Stiffens the root of a robot's mast, one on each wide side.

- The mast is an aluminium box section, 120 × 60 mm with 4 mm walls, welded upright on a round aluminium foot 200 mm across and 12 mm thick.
- This part stands in the corner between foot and mast, on the middle of a 120 mm face. The mast's own weld bead runs along that corner.
- From the mast's face the foot extends 70 mm outward.
- M8 screws with 13 mm heads stand 33 mm to each side of the part's middle plane, 50 mm out from the face. A key must reach them from above.
- The arm on the mast bends it toward these faces, its weaker way, by 71 N m.
- 80 a year, hidden under a cover.

A flat plate on edge does this. It is laser-cut from 8 mm 6061-T6 and welded to both neighbours, which are aluminium too.

It runs 55 mm along the foot and 85 mm up the mast, so it ends 15 mm short of the foot's edge. If the two gussets took all the bending, about 123 mm apart, each would carry 71/0.123 = 580 N. Over 47 × 8 mm of foot that is under 2 MPa. Strength is not the question; the plate stiffens the joint and takes load off the mast's weld.

The inner corner is cut off by 8 mm to clear the weld bead. Both tips end in 10 mm flats instead of points, which would melt away in welding. At 8 mm thick it leaves more than 20 mm to the screw heads.

The part in CadQuery (millimetres):

```python
"""Gusset, drawn lying flat: x runs out along the foot from the mast's face, y up the mast."""

import cadquery as cq

GUSSET = (55, 85)
GUSSET_T = 8
CORNER_CHAMFER = 8

gusset = (
    cq.Workplane("XY")
    .polyline([
        (0, CORNER_CHAMFER),
        (CORNER_CHAMFER, 0),
        (GUSSET[0], 0),
        (GUSSET[0], 10),
        (10, GUSSET[1]),
        (0, GUSSET[1]),
    ])
    .close()
    .extrude(GUSSET_T)
)

result = gusset
```
